A spraying drone's arms fold sideways, and this half of the joint carries the outer arm. From the arm's axis at the joint face, x outward, y left, z up: a 30 mm tube with a 1 mm wall starts at x = 8, and two 4 mm leads and one of 2 mm pass through. A 5 mm upright pin at y = 25 joins the inner half, whose knuckles leave 15 mm at mid-height. The inner flange is 10 mm thick and 35 mm high, from y = -23 to 19. The joint swings 115° anticlockwise from above and needs a stop at each end. A spring bolt along y, at x = -5, z = 0, enters the inner flange by 4.5 mm; its bush is pressed in, 8 mm across for 12.5 mm, and stands out another 7.5 mm, 9 mm across. The rotor lifts with 100 N at x = 301. It is washed daily. Yearly need: 1,800, a third of them red.

The rotor puts 100 x 0.301 = 30 N m on the joint. The lift closes the joint at the top, where the stop screw stands a little proud, 12 mm above the bolt, and may take all the push: 30.1 / 0.012 = 2.5 kN. About the pin, 42 mm from the screw and 46 mm from the middle of the bolt's hold in the flange, that puts 2.5 x 42 / 46 = 2.3 kN on the bolt. On the bush's seat of 8 x 12.5 mm it is 23 N/mm² on average, but the load acts 9 mm from the seat's middle, which raises the pressure at the lug's inner face to 23 x (1 + 6 x 9 / 12.5) = 122 N/mm². 6061-T6 yields at about 270 N/mm² and bears it. The part is therefore milled from solid 6061-T6, then anodised, which also gives the red.

A lug reaches 11 mm back over the inner flange and holds the bolt's bush, so the bolt works in shear. Pockets lighten the lug. The middle knuckle is 14 mm high, which leaves room in the 15 mm gap for a thin friction washer. A threaded hole takes an M5 set screw as an adjustable open stop. A spur on the knuckle lands on the inner flange's side at 115°.

The sleeve grips 42 mm of tube, closed by two M3 screws across a sawn slit, with a rivet hole as a second hold. The 26 mm lead passage is flared at the joint, where the leads slide.

The model, in build123d:

```python
"""Outer hinge."""

import math
from build123d import *

CUT = Mode.SUBTRACT
SIDES = (1, -1)


def polar(r, degrees):
    return r * math.cos(math.radians(degrees)), r * math.sin(math.radians(degrees))


M3_CLEAR = 3.4
RIVET_HOLE = 3.3
SLIT, SLIT_SAW = 1, 40  # the pinch clamps' slit, and the saw that cuts it
TUBE_BORE = 30.1
FOLD = 115
SLEEVE_D, SLEEVE_L, SLEEVE_SEAT, CABLE_BORE, CABLE_MOUTH, HINGE_RIVET_X = 34, 50, 8, 26, 28, 21
FLANGE_T, FLANGE_H, FLANGE_SIDE, FLANGE_CORNER = 10, 35, 19, 3.2
PINCH_XS, PINCH_Y, PINCH_H, PINCH_REACH, PINCH_L, PINCH_BLEND = (35, 44), 22, 10, 25.5, 22, 5.2
SLEEVE_SAW_AT = (38, 32)  # where the slitting saw stops
PIN_Y = 25
PIN_D = 5
PIN_HEAD_D = 7
KNUCKLE_R, KNUCKLE_H, KNUCKLE_PLAY, SPUR_R, SPUR_REACH = 5.5, 14, 0.5, 2.5, 6.5
LOCK_X, LOCK_IN, LOCK_OUT, LOCK_GAP, LOCK_TIP = -5, 23.5, 36, 0.5, -11
LOCK_FIT = 8
LOCK_SEAT = (7, 5.2, 6)
STOP_AT, STOP_D = (-17, 12), 5  # a set screw is the open stop; it is run in until the bolt just snaps home, and so takes up play and wear
LUG_POCKET, LUG_POCKET_AT = (7, 9, 17), (-29.5, 10.5)
FLANGE_POCKET, FLANGE_POCKET_AT = (5, 4), (-18.5, 12)  # drilled, because no end mill reaches past the sleeve


def rod(d, start, way, length):
    return Solid.make_cylinder(d / 2, length, Plane(origin=start, z_dir=way))


def near(vertices, *points, within=0.5):
    return [v for v in vertices if any(math.dist((v.X, v.Y), p) < within for p in points)]


def lugged_ring(d, lugs, blend):
    """A disc with lugs (angle, reach, width), blended in with the cutter's radius."""
    with BuildSketch() as outline:
        Circle(d / 2)
        for angle, reach, width in lugs:
            Rectangle(reach, width, rotation=angle, align=(Align.MIN, Align.CENTER))
        corners = [v for v in outline.vertices() if len([e for e in outline.edges().filter_by(GeomType.LINE) if v.distance_to(e) < 1e-6]) == 1]
        fillet(corners, blend)
        fillet([v for v in outline.vertices() if any(abs(math.hypot(v.X, v.Y) - math.hypot(reach, width / 2)) < 1e-6 for _, reach, width in lugs)], 1)
    return outline.sketch


def saw_cut(plane, start, stop, d=SLIT_SAW):
    """What a slitting saw takes as it runs in a plane from start to stop."""
    with BuildPart() as cut:
        with BuildSketch(plane):
            SlotCenterPoint(((start[0] + stop[0]) / 2, (start[1] + stop[1]) / 2), stop, d)
        extrude(amount=SLIT / 2, both=True)
    return cut.part


def pinch_hole(seat, way, width):
    """Clearance from the screw's seat to the slit, M3 beyond it."""
    return [rod(M3_CLEAR, seat, way, width / 2), rod(3, seat, way, width)]


def flange_plan(side, knuckle):
    """A hinge flange from above, on the inner (-1) or outer (1) side of the joint, with or without its knuckle."""
    with BuildSketch() as plan:
        if side < 0:
            low = LOCK_GAP - LOCK_IN
            Polygon((0, low), (0, FLANGE_SIDE), (-FLANGE_T, FLANGE_SIDE), (-FLANGE_T, low), align=None)
            fillet(near(plan.vertices(), (0, low)), FLANGE_CORNER)
        else:  # the lock's lug reaches over the inner flange
            Polygon((0, FLANGE_SIDE), (0, -LOCK_IN), (LOCK_TIP, -LOCK_IN), (LOCK_TIP, -LOCK_OUT), (FLANGE_T, -LOCK_OUT), (FLANGE_T, FLANGE_SIDE), align=None)
            fillet(near(plan.vertices(), (0, -LOCK_IN)), FLANGE_CORNER)
            fillet(near(plan.vertices(), (LOCK_TIP, -LOCK_OUT), (FLANGE_T, -LOCK_OUT)), 2)
        if not knuckle:
            fillet(near(plan.vertices(), (0, FLANGE_SIDE)), FLANGE_CORNER)
            return plan.sketch
        back = [(side * FLANGE_T, FLANGE_SIDE), Vector(0, PIN_Y) + Vector(polar(KNUCKLE_R, 90 - side * 60))]
        with Locations((0, PIN_Y)):
            Circle(KNUCKLE_R)
        if side > 0:  # the spur lands on the inner flange when the arm is folded
            spur = Vector(0, PIN_Y) + Vector(-SPUR_REACH, FLANGE_SIDE - PIN_Y + SPUR_R).rotate(Axis.Z, -FOLD)
            with Locations(spur):
                Circle(SPUR_R)
            back = [back[0], spur + Vector(polar(SPUR_R, 25)), spur + Vector(polar(SPUR_R, 152)), Vector(0, PIN_Y) + Vector(polar(KNUCKLE_R, 152))]
        Polygon(*[(0, PIN_Y), (0, FLANGE_SIDE), *back][::side], align=None)
        fillet(near(plan.vertices(), (0, PIN_Y - KNUCKLE_R), within=0.1), FLANGE_CORNER)
    return plan.sketch


def lug_pockets():
    with BuildSketch(Plane.YZ.offset(LOCK_TIP)) as pockets:
        with Locations(*[(LUG_POCKET_AT[0], side * LUG_POCKET_AT[1]) for side in SIDES]):
            RectangleRounded(*LUG_POCKET[:2], 2.5)
    return pockets.sketch


FLANGE_POCKETS = [(-FLANGE_T, FLANGE_POCKET_AT[0], side * FLANGE_POCKET_AT[1]) for side in SIDES]
side = 1

section = lugged_ring(SLEEVE_D, [(0, PINCH_REACH, PINCH_H)], PINCH_BLEND)
plain, knuckled, pockets = flange_plan(side, False), flange_plan(side, True), lug_pockets()
with BuildPart() as half:
    with BuildSketch(Plane.YZ.offset(side * FLANGE_T)):
        add(section)
    extrude(amount=side * (SLEEVE_L - FLANGE_T))
    with BuildSketch():  # the pinch lug stops short of the flange
        with Locations((side * (FLANGE_T + SLEEVE_L - PINCH_L) / 2, SLEEVE_D / 2 + 10)):
            RectangleRounded(SLEEVE_L - PINCH_L - FLANGE_T, 20, FLANGE_CORNER)
        with Locations((side * FLANGE_T, FLANGE_SIDE + 5)):
            Rectangle(5, 10)
    extrude(amount=FLANGE_H / 2, both=True, mode=CUT)
    middle = KNUCKLE_H / 2 + (KNUCKLE_PLAY if side < 0 else 0)
    extrude(knuckled if side > 0 else plain, amount=middle, both=True)
    for z in (middle, -FLANGE_H / 2):
        extrude(Pos(0, 0, z) * (plain if side > 0 else knuckled), amount=FLANGE_H / 2 - middle, dir=(0, 0, 1))
    add([rod(TUBE_BORE, (side * SLEEVE_SEAT, 0, 0), (side, 0, 0), SLEEVE_L), rod(CABLE_BORE, (0, 0, 0), (side, 0, 0), SLEEVE_L)], mode=CUT)
    add(Solid.make_cone(CABLE_MOUTH / 2, CABLE_BORE / 2, (CABLE_MOUTH - CABLE_BORE) / 2, Plane(origin=(0, 0, 0), z_dir=(side, 0, 0))), mode=CUT)  # the cables slide over this edge
    add(saw_cut(Plane.XY, (side * 2 * SLEEVE_L, SLEEVE_SAW_AT[1]), (side * SLEEVE_SAW_AT[0], SLEEVE_SAW_AT[1])), mode=CUT)
    for x in PINCH_XS:
        add(pinch_hole((side * x, PINCH_Y, PINCH_H / 2), (0, 0, -1), PINCH_H), mode=CUT)
    add(rod(RIVET_HOLE, (side * HINGE_RIVET_X, 0, 0), (0, 0, 1), SLEEVE_D), mode=CUT)
    with Locations((0, PIN_Y)):
        Cylinder(PIN_D / 2, FLANGE_H, mode=CUT)
    if side > 0:
        add([rod(LOCK_FIT, (LOCK_X, -LOCK_OUT, 0), (0, 1, 0), LOCK_OUT - LOCK_IN + FLANGE_CORNER), rod(STOP_D, (0, *STOP_AT), (1, 0, 0), FLANGE_T)], mode=CUT)
        extrude(pockets, amount=LUG_POCKET[2], mode=CUT)
    else:
        add([rod(LOCK_SEAT[0], (LOCK_X, LOCK_GAP - LOCK_IN, 0), (0, 1, 0), LOCK_SEAT[2] + 0.5), rod(PIN_HEAD_D, (0, PIN_Y, 0), (0, 0, 1), FLANGE_H)], mode=CUT)
        add([rod(FLANGE_POCKET[0], at, (1, 0, 0), FLANGE_POCKET[1]) for at in FLANGE_POCKETS], mode=CUT)

result = half.part
```
